Design the dummy spare wheel that lies on the rear of a toy desert buggy. It is for looks only, but it must take knocks in rollovers and stay on under a 90 N pull by a child.

Datum: the seat plane is z = 0, with the wheel's axis at its centre.

- The seat is a plate 14 × 28 mm and 2.4 mm thick, flanked by two 3.5 mm tubes at 14 mm to either side, whose tops are level with it.
- The plate has a 3.4 mm hole at its centre, which can be reached from below.
- The roof's rear edge comes within 36 mm of the axis.
- It sits high on a light car, so it should weigh as little as possible.
- 100,000 a year.

High on the car, a solid tyre would only add weight, so this one is a PP shell 1.2 mm thick, open below. PP gives under a knock and springs back.

It is 62 mm across, which leaves 5 mm to the roof's edge, and 22 mm high. The flat lower rim rests on the two tubes, and a central boss on the plate. The boss is 5.4 mm across at its foot, with a pilot for one 2.6 × 8 mm tapping screw from below. A 90 N pull at the side of the rim tips the wheel over one tube and draws the screw with 90 × 45 / 14 = 290 N. Less the plate, the screw's point and the pilot's lead-in, 8 - 2.4 - 2.1 - 0.3 = 3.2 mm of full thread is left. That is 290 / (π × 2.6 × 3.2) = 11 MPa, which PP should hold; a pull test must confirm it.

The 290 N must also pass from the boss to the rim. Alone, the dish's 1.2 mm floor, a ring held at the cap and at the dish's wall, would be bent to about 0.62 × 290 / 1.2² = 125 MPa, and PP yields at about 30 MPa. The middle would be drawn down and stay bent, and could tear. So eight ribs run under the floor and the tread, from the boss to the side wall and down to 1 mm above the seat. They are 1 mm thick at the lower edge and thicken upward with the mould's draft. If three of them take the 200 N that bears on the tube, each is bent to 67 × 25 / 2 × 6 / (1 × 13.8²) = 26 MPa, even without the floor's help. They add about 3.5 g, which makes 15 g in all. Their roots are as thick as the shell, so shallow sink marks may show in the dish.

The seat takes the same forces. Held at both tubes, its plate is bent to about 290 × 24.5 / 8 × 6 / (10.6 × 2.4²) = 87 MPa, twice what ABS bears. Its designer is asked for ribs under the plate and the tubes, to take 290 N up at the screw and 200 N down on either tube, with 2.4 mm kept under the screw's head. Until the seat has them, the wheel can't be trusted to stay on under the 90 N pull.

The tread has 26 lugs, 1.6 mm proud of the carcass. The grooves between them run up the side and over the shoulder, so they open along the mould's draw and need no slides. A dished middle with a small cap suggests the rim.

The part in FreeCAD (millimetres):

```python
"""Spare tyre."""

import math

import FreeCAD as App
import Part
from FreeCAD import Vector

COVER = 1.2
DRAFT = 1
PILOT = 2.05
BOSS_D = 5.4
SPARE_R = 31
SPARE_H = 22
SPARE_DISH = 16
SPARE_LUGS = 26
SPARE_RIBS = 8
RIB_T = 1  # at the ribs' lower edge
RIB_Z = 1  # that edge's height above the seat

ORIGIN = Vector(0, 0, 0)
AXIS_X = Vector(1, 0, 0)
AXIS_Z = Vector(0, 0, 1)


def block(x0, x1, y0, y1, z0, z1, taper=DRAFT):
    """The rectangle at z0, extruded to z1 with draft; it grows if taper is negative."""
    by = abs(z1 - z0) * math.tan(math.radians(taper))
    low, high = (0, by) if z1 > z0 else (by, 0)
    # A wedge tapers along y, so it is made lying down and then stood up
    wedge = Part.makeWedge(
        x0 + low, min(z0, z1), -y1 + low, -y1 + high, x0 + high,
        x1 - low, max(z0, z1), -y0 - low, -y0 - high, x1 - high,
    )
    return wedge.rotated(ORIGIN, AXIS_X, 90)


def post(d, z0, z1, taper=DRAFT):
    """A round boss or hole of diameter d at z0, narrowing toward z1; it widens if taper is negative."""
    length = abs(z1 - z0)
    end = d / 2 - length * math.tan(math.radians(taper))
    return Part.makeCone(d / 2, end, length, Vector(0, 0, z0), Vector(0, 0, z1 - z0))


def pilot(d, z0, z1):
    """A screw's pilot hole from z0, with a lead-in and draft."""
    way = 1 if z1 > z0 else -1
    return [post(d + 0.08, z0 - way * 0.2, z1, 0.65), post(d + 1, z0 - way * 0.2, z0 + way * 0.4, 45)]


def ring_of(count, *shapes):
    return [shape.rotated(ORIGIN, AXIS_Z, 360 * k / count) for k in range(count) for shape in shapes]


def spare_form(depth, grow=0):
    """The tyre's carcass and its dished middle, this far under the skin; grow gives the tread's face."""
    r, top = SPARE_R - 1.6 + grow - depth, SPARE_H - 1.2 + grow * 0.75 - depth
    foot = Vector(r, 0, -depth)
    corner = Vector(r - 0.4, 0, top)

    # The shoulder's rounding
    radius = 3.6 + grow - depth
    down = (foot - corner).normalize()
    setback = radius / math.tan(down.getAngle(Vector(-1, 0, 0)) / 2)
    centre = corner - Vector(setback, 0, radius)
    start = corner + down * setback
    middle = centre + (corner - centre).normalize() * radius
    end = corner - Vector(setback, 0, 0)

    outline = Part.makePolygon([
        end,
        Vector(13.5 + depth * 0.8, 0, top),
        Vector(11.5 + depth * 0.8, 0, SPARE_DISH - depth),
        Vector(0, 0, SPARE_DISH - depth),
        Vector(0, 0, -depth),
        foot,
        start,
    ])
    shoulder = Part.Arc(start, middle, end).toShape()
    profile = Part.Face(Part.Wire(outline.Edges + [shoulder]))
    return profile.revolve(ORIGIN, AXIS_Z, 360)


# The hollow, less the ribs that carry the screw's pull from the boss to the side wall
room = spare_form(COVER)
room = room.cut(ring_of(SPARE_RIBS, block(2, SPARE_R, -RIB_T / 2, RIB_T / 2, RIB_Z, SPARE_H, -0.5)))

tyre = spare_form(0, 1.6)
tyre = tyre.cut([post(43, SPARE_H + 1, 10, 5), *ring_of(SPARE_LUGS, block(18, SPARE_R + 2, -1.4, 1.4, SPARE_H + 1, -1, 0.8))])
tyre = tyre.cut(ring_of(SPARE_LUGS // 2, block(18, 25, -3.4, 3.4, SPARE_H + 1, 10).rotated(ORIGIN, AXIS_Z, 180 / SPARE_LUGS)))
# The carcass is turned so that its seam lies under a lug
tyre = tyre.fuse(spare_form(0).rotated(ORIGIN, AXIS_Z, -180 / SPARE_LUGS)).removeSplitter()
tyre = tyre.cut(room)
tyre = tyre.fuse([post(BOSS_D, 0, SPARE_DISH - 1, -DRAFT), post(9, SPARE_DISH - 0.5, SPARE_DISH + 1.2, 20)]).removeSplitter()
tyre = tyre.cut(pilot(PILOT, 0, SPARE_DISH - 1.5))

result = tyre
Part.show(result)
```
